Seals the lid of a motor's connection box against coolant spray, IP64. Datum: the middle of the box's mouth.

- Mouth: 59 by 74 mm, with its corners stepped in round the screws to 23.2 and 30.7 mm from the middle lines
- Lid: a rebate 1.25 mm deep, 63 by 78 mm, stepped in at the corners to 25.2 and 32.7 mm. Metal meets metal outside it.
- Four M4 screws at 28 and 35.5 mm from the middle lines, outside the rebate
- The lid is opened whenever cables are connected and must seal again
- Only four small screws press it down
- 8,000 a year

Four M4 screws cannot squeeze solid rubber evenly round such a long rim, so the gasket is soft sponge foam. At 2 mm thick it is pressed to the rebate's 1.25 mm, a squeeze of 0.75 mm. The metal faces then meet, and tightening further does no harm.

The outline follows the rebate with 0.1 mm of play and steps in at each corner. The ring therefore runs inside the screws, and water that creeps down a screw is still outside the seal.

About 1.9 mm of the ring's width lies on the box's rim. It reaches another 1.2 mm inwards over the mouth, which makes a strip 3.1 mm wide that is easier to cut and lay in. The part is flat, so a steel-rule die cuts it from sheet.

CAD program (FreeCAD, mm):

```python
"""Lid gasket."""

import math

import FreeCAD as App
import Part
from FreeCAD import Vector

GASKET = 2
ROOM_TOP = (59, 74)
LID_SCREWS = (56, 71)
LID_BOSS, LID_REBATE = 4.8, 2  # the gasket runs inside the screws


def polar(radius, degrees):
    return radius * math.cos(math.radians(degrees)), radius * math.sin(math.radians(degrees))


def rounded(corners):
    """For each corner of a closed outline, the start, middle and end of its radius."""
    points = [Vector(u, v, 0) for u, v, radius in corners]
    for k, corner in enumerate(corners):
        here = points[k]
        back = (points[k - 1] - here).normalize()
        ahead = (points[(k + 1) % len(points)] - here).normalize()
        radius, half = corner[2], back.getAngle(ahead) / 2
        leg = radius / math.tan(half)
        yield [here + back * leg, here + (back + ahead).normalize() * (radius / math.sin(half) - radius), here + ahead * leg]


def profile(*corners):
    """A closed outline; the third number in a corner is its radius."""
    bends = list(rounded(corners))
    edges = []
    for bend, following in zip(bends, bends[1:] + bends[:1]):
        edges.append(Part.Arc(*bend).toShape())
        edges.append(Part.LineSegment(bend[-1], following[0]).toShape())
    return Part.Face(Part.Wire(edges))


def around(corners, count, start=0):
    """These corners, repeated round the axis."""
    turns = [polar(1, start + 360 / count * k) for k in range(count)]
    return [(u * c - v * s, u * s + v * c, radius) for c, s in turns for u, v, radius in corners]


def box_room(size, boss):
    """Corners of the box's inside at one height: a rectangle less a boss round each lid screw."""
    x, y = LID_SCREWS[0] / 2 - boss, LID_SCREWS[1] / 2 - boss
    quarter = [(size[0] / 2, y, 1.5), (x, y, boss / 2), (x, size[1] / 2, 1.5)]
    return around(quarter + [(-u, v, r) for u, v, r in reversed(quarter)], 2)


def box_mouth(outward=0):
    """Corners of the box's mouth, moved outward."""
    return box_room([side + 2 * outward for side in ROOM_TOP], LID_BOSS - outward)


outside = profile(*box_mouth(LID_REBATE - 0.1)).extrude(Vector(0, 0, GASKET))
inside = profile(*box_mouth(-1.2)).extrude(Vector(0, 0, GASKET))
gasket = outside.cut(inside)

result = gasket
Part.show(result)
```
